One upright at the front of a robot's food cabinet carries half the shelves' load and the head with its screen. It also hides the cables. Heights are from its foot, sideways positions from its middle.

The foot stands on a steel deck, with M5 screws from below at ±51. A bar butts against its cabinet side and takes M5 bolts at ±15, 11.5 up. On the same side, M5 screws at ±18 hold shelf brackets at 340 and 670, and a panel at 62, 402 and 632. A plastic neck, 120 wide, sits on top at 732 with M5 screws at ±51. The head's steel stem, 48 x 5, goes down inside and takes M4 screws from the cabinet side at ±14, 706 and 723 up.

Cables with plugs up to 7.5 mm enter from the cabinet side at ±37, 13 up, and run to the top. A 2.5 mm lead enters from the same side, 346 up and 39.5 to the right as seen from the cabinet, and runs down to the entry below it.

A shelf loaded at its edge bends the column sideways with 14 N m; a push on the head gives 25 N m at the foot. 1,000 a year.

Cables, screws and stem all need their own way up, so a hollow extrusion in 6063-T6 suits, sawn to 732 and drilled. The section is 120 x 26 with 12 mm corners.

It has three chambers. The middle one is 51 wide and 18.5 deep and takes the 48 x 5 stem. A duct on each side, 17.5 x 21, takes the cables, which enter through 14 mm holes with grommets; the small lead gets a 7 mm hole. Outside the ducts run two round ports, tapped M5 at both ends for deck and neck.

The two broad faces are 2.5 mm thick, but 5 mm in the middle of the cabinet side, where the M5 threads are. A shelf's 14 N m puts about 400 N on each of two screws 36 apart. The push on the head stresses the foot by less than 10 MPa.

The bar's bolts go in from outside through 11 mm holes. The stem's M4 screws are countersunk and sit flush. White powder coat finishes it.

The part in build123d (millimetres):

```python
"""Front column. Its foot lies on z = 0; the heights of shelves, screws, leads and top below count from the floor, which lies DECK_TOP lower."""

from build123d import *

SIDES = (1, -1)  # left, right
CLEAR = {3: 3.4, 4: 4.5, 5: 5.5, 6: 6.6, 8: 9, 10: 11}  # ISO 273 clearance holes
SUNK = {3: 6.8, 4: 9.1, 5: 11.3}  # countersinks for ISO 10642 heads
RIM_TOP = 281
GROMMET_HOLE = 14
DECK_Z = 254
DECK_T = 4
DECK_TOP = DECK_Z + DECK_T
KEEL_SCREW_X = 15
KEEL_H = RIM_TOP - DECK_TOP
COLUMN_W = 120
COLUMN_T = 26
COLUMN_R = 12
FRONT_TOP = 990
COLUMN_WALL, COLUMN_BACK_WALL, COLUMN_CORE_W, COLUMN_DUCT = 2.5, 5, 51, (28.5, 46)
COLUMN_PORT_X, COLUMN_PORT_D, COLUMN_TAP_DEPTH = 51, 4.2, 18
COLUMN_LEAD_X, COLUMN_LEAD_Z = 37, 271
DOOR_LEAD = (-39.5, 604)
DOOR_GROMMET = (7, 4)
COLUMN_SCREW_X, COLUMN_ACCESS_D = 18, 11
TRAY_PITCH = 330
LEVELS = [RIM_TOP + k * TRAY_PITCH for k in range(3)]  # undersides
BRACKET_SCREW_DROP = 13
STEM_SCREWS = [(x, z) for x in (-14, 14) for z in (964, 981)]
PANEL_SCREW_ZS = (320, 660, 890)  # behind the column
UP = (0, 0, 1)
BACK = (0, 1, 0)


def pair(x, y):
    return [(s * x, y) for s in SIDES]


def at(origin, way=UP, x=None):
    """A place whose z points along way."""
    return Location(Plane(origin, x_dir=x, z_dir=way))


def column_section():
    """The cabinet lies at +y. The middle chamber takes the screws, the side ducts the harness."""
    inner, outer = COLUMN_DUCT
    with BuildSketch() as section:
        RectangleRounded(COLUMN_W, COLUMN_T, COLUMN_R)
        with Locations((0, (COLUMN_WALL - COLUMN_BACK_WALL) / 2)):
            RectangleRounded(COLUMN_CORE_W, COLUMN_T - COLUMN_WALL - COLUMN_BACK_WALL, 1, mode=Mode.SUBTRACT)
        with Locations(*pair((inner + outer) / 2, 0)):
            RectangleRounded(outer - inner, COLUMN_T - 2 * COLUMN_WALL, 3, mode=Mode.SUBTRACT)
        with Locations(*pair(COLUMN_PORT_X, 0)):
            Circle(COLUMN_PORT_D / 2, mode=Mode.SUBTRACT)
    return section.sketch


def on_column(x, z):
    return at((x, COLUMN_T / 2, z - DECK_TOP), BACK)


def column_taps():
    heights = [z - BRACKET_SCREW_DROP for z in LEVELS[1:]] + list(PANEL_SCREW_ZS)
    return [on_column(s * COLUMN_SCREW_X, z) for s in SIDES for z in heights]


def column(top):
    with BuildPart() as post:
        extrude(column_section(), amount=top - DECK_TOP)
        with Locations(*pair(COLUMN_PORT_X, 0)):
            Hole(5 / 2, COLUMN_TAP_DEPTH)
        with Locations(*column_taps()):
            Hole(5 / 2, 2 * COLUMN_BACK_WALL)
        with Locations(*[on_column(s * KEEL_SCREW_X, DECK_TOP + KEEL_H / 2) for s in SIDES]):
            Hole(CLEAR[5] / 2, 2 * COLUMN_BACK_WALL)
            with Locations((0, 0, -COLUMN_T)):  # the bar's bolts go in from outside
                Hole(COLUMN_ACCESS_D / 2, 2 * COLUMN_WALL)
    return post.part


plain = column(FRONT_TOP)
with BuildPart() as post:
    add(plain)
    with Locations(*[(x, y, FRONT_TOP - DECK_TOP) for x, y in pair(COLUMN_PORT_X, 0)]):
        Hole(5 / 2, COLUMN_TAP_DEPTH)
    with Locations(*[on_column(s * COLUMN_LEAD_X, COLUMN_LEAD_Z) for s in SIDES]):
        Hole(GROMMET_HOLE / 2, 2 * COLUMN_WALL)
    with Locations(on_column(*DOOR_LEAD)):
        Hole(DOOR_GROMMET[0] / 2, 2 * COLUMN_WALL)
    with Locations(*[on_column(x, z) for x, z in STEM_SCREWS]):
        CounterSinkHole(CLEAR[4] / 2, SUNK[4] / 2, 2 * COLUMN_BACK_WALL, 90)

result = post.part
```
